Close the left side of a robot's torso. Datum: the axis of the rolled hood that tops it; measure rearward and down, in mm.

- The hood's inner radius is 119. The front sheet runs straight down from it, and a rear cover closes the back.
- The cabinet's lid is 502 below the datum.
- Behind your part stand two 20 mm square tubes, centred 109 in front of and behind the datum. They take 4.2 mm tapping screws at 51, 251 and 451 down. The front tube stands 1 mm further in than the rear one: the front sheet's edge, 1 mm thick, turns back between it and your part, and is held by the same three screws.
- A light ornamental arm hangs outside on two M5 screws, at 43 down, and at 33 forward and 238 down.
- A 22 mm emergency stop button goes at 65 rearward, 352 down, and will be struck with the palm. Inside the torso a lever rocks close to its leads.

The frame carries the torso; your part carries only these two fittings. It must come off alone for service. Steam and wet cloths; 200 a year.

With a frame behind it, this is only a cover, so it stays flat: 1 mm DC01, laser-cut and powder coated, with no folds.

The top is a half round of 117.5 mm radius, which leaves 1.5 mm all round inside the hood. Below that it runs straight, 235 mm wide, and ends 501 mm below the datum, 1 mm clear of the lid. Nothing hooks behind a neighbour, so six screws free it. The button's leads come out with it: leave them 200 mm of slack, so that they can be reached and undone. Fold the slack up and hold it to the rear tube with a tie that opens by hand, within reach once the part is eased off. Left loose, it could swing into the rocking lever, and leads crushed together would bypass the button.

Those screws pass through 5 mm holes, three down each tube, and sit 8.5 mm in from the edges. The tubes back both long edges when someone strikes the button. The button's hole is 22.4 mm, and the arm hangs from two 5.5 mm holes. All holes are cut in the same pass as the outline.

The part in CadQuery (millimetres):

```python
"""Left skin. The origin is on the hood's axis, at the inner face; x runs rearward, y up and z outward."""

import cadquery as cq

SIDES = (-1, 1)
CLEAR = {3: 3.4, 4: 4.5, 5: 5.5, 6: 6.6, 8: 9, 10: 11}  # ISO 273 clearance holes
CASTOR_H = 100
CAB_H = 630
TOP_T = 1
TOP = CASTOR_H + CAB_H + TOP_T
TORSO_D = 240
SKIN_T = 1
HOOD_R, HOOD_H = TORSO_D / 2, 502
HOOD_Z = TOP + HOOD_H
SKIN_GAP = 1
BASE_T = 6
BASE_Z = TOP + BASE_T
TUBE_W = 20
POST_L = 490
POST_Y = TORSO_D / 2 - SKIN_T - TUBE_W / 2
POST_MID = BASE_Z + POST_L / 2
SIDE_SCREW_Z = (-200, 0, 200)
STOP_AT = (65, TOP + 150 - HOOD_Z)  # the emergency stop, at hip height
LEFT_ARM_SCREWS = [(0, -43), (-33, -238)]
BUTTON_D = 22

SKIN_DROP = HOOD_H - SKIN_GAP
SIDE_SCREWS = [(j * POST_Y, POST_MID + z - HOOD_Z) for j in SIDES for z in SIDE_SCREW_Z]

radius = HOOD_R - 2.5 * SKIN_T
skin = (
    cq.Workplane("XY")
    .moveTo(-radius, 0)
    .lineTo(-radius, -SKIN_DROP)
    .lineTo(radius, -SKIN_DROP)
    .lineTo(radius, 0)
    .threePointArc((0, radius), (-radius, 0))
    .close()
    .extrude(SKIN_T)
    .faces(">Z")
    .workplane(origin=(0, 0, 0))
    .pushPoints(SIDE_SCREWS)
    .hole(5)
    .pushPoints([STOP_AT])
    .hole(BUTTON_D + 0.4)
    .pushPoints(LEFT_ARM_SCREWS)
    .hole(CLEAR[5])
)

result = skin
```
